This is the fixed half of a clamp that grips furniture panels by one edge. Heights count from the panel's underside, depths from the front faces of the two upright cheeks that carry the jaw.

- The cheeks are 15 mm thick with centres 185 mm apart. Their front faces run from just below panel height down to 65 mm.
- A rubber pad 224 mm long presses down between 24 and 58 mm in front of the cheeks, with up to 2.1 kN.
- The panel's edge stops against six 8 mm steel pins at 40 mm pitch, 18 mm in front of the cheeks. They must stay in place for life.
- The infeed table ends 65 mm in front of the cheeks and lies 0.3 mm lower. Panels slide in from there and may sag a little.

Keep it light, as it travels with the gripper. We need 200 a year.

A shelf for the panel and a flange for the cheeks make an angle, so I saw the jaw from aluminium angle with 12 mm walls. It is 224 mm long, as long as the pad. The top leg reaches 62 mm forward, which leaves 3 mm to the table.

The row of pins is one of its weakest sections. The pad's force acts 23 mm in front of it: 2100 × 23 = 48 N m. Six holes leave 176 mm of width, or 4220 mm³, so the stress is 11 MPa.

The pin holes are reamed to 7.98 mm for a press fit and go right through. A lead-in is milled along the front edge, 2 mm deep at 30°, so that a sagging panel rides up. It ends 3.5 mm in, just short of the pad, which therefore presses on a full flat. Four M6 screws go through the flange into the cheeks.

The part in FreeCAD (millimetres):

```python
"""Lower jaw. The panel's underside is at z = 950 and the cheeks' front faces are at y = 65, with the infeed table toward -y."""

import math
import FreeCAD as App
import Part
from FreeCAD import Vector

CLEARANCE = {3: 3.4, 4: 4.5, 5: 5.5, 6: 6.6, 8: 9, 10: 11, 12: 13.5}  # ISO 273, medium


def size(span):
    return abs(span[1] - span[0])


def row(first, pitch, count):
    return [first + k * pitch for k in range(count)]


def grid(us, vs):
    return [(u, v) for u in us for v in vs]


def both(value):
    return -value, value


def point(axis, at, level):
    """The point at (u, v) across an axis: (y, z) for x, (x, z) for y, (x, y) for z."""
    return Vector(*{"x": (level, *at), "y": (at[0], level, at[1]), "z": (*at, level)}[axis])


WORK_Z = 950
LEAD_IN_ANGLE = 30
GRIPPER_W = 200
CHEEK_T = 15
CHEEK_FOOT = (65, 885)
CHEEK_X = both((GRIPPER_W - CHEEK_T) / 2)
JAW_X = both(112)
JAW_LEAD_IN = 2
DATUM_PINS = grid(row(-100, 40, 6), [47])
DATUM_HOLE = 7.98


def prism(axis, corners, span):
    points = [point(axis, corner, span[0]) for corner in corners]
    face = Part.Face(Part.makePolygon(points + points[:1]))
    return face.extrude(point(axis, (0, 0), span[1] - span[0]))


def rounds(axis, d, places, span):
    """Cylinders along an axis, one at each place."""
    way = point(axis, (0, 0), 1)
    return [Part.makeCylinder(d / 2, size(span), point(axis, at, min(span)), way) for at in places]


def lead_in(edge, inward, top, drop):
    """The corners of what a lead-in takes off the upper edge of a plate."""
    return [(edge, top - drop), (edge + inward * drop / math.tan(math.radians(LEAD_IN_ANGLE)), top), (edge, top)]


LOWER_JAW_SCREWS = grid(CHEEK_X, (895, 922))
LOWER_JAW_SCREW_D = 6


def angle_section(corner, legs, wall):
    """The corners of an angle whose legs have the given lengths and directions."""
    (u, v), (du, dv) = corner, [math.copysign(wall, leg) for leg in legs]
    return [(u, v), (u + legs[0], v), (u + legs[0], v + dv), (u + du, v + dv), (u + du, v + legs[1]), (u, v + legs[1])]


LOWER_JAW_ANGLE = ((CHEEK_FOOT[0], WORK_Z), (-62, -65), 12)
LOWER_JAW_NOSE = LOWER_JAW_ANGLE[0][0] + LOWER_JAW_ANGLE[1][0]


def make_lower_jaw():
    wall = LOWER_JAW_ANGLE[2]
    jaw = prism("x", angle_section(*LOWER_JAW_ANGLE), JAW_X)
    jaw = jaw.cut(prism("x", lead_in(LOWER_JAW_NOSE, 1, WORK_Z, JAW_LEAD_IN), JAW_X))
    jaw = jaw.cut(rounds("z", DATUM_HOLE, DATUM_PINS, (WORK_Z - wall, WORK_Z)))
    jaw = jaw.cut(rounds("y", CLEARANCE[LOWER_JAW_SCREW_D], LOWER_JAW_SCREWS, (CHEEK_FOOT[0] - wall, CHEEK_FOOT[0])))
    return jaw.removeSplitter()


result = make_lower_jaw()
Part.show(result)
```
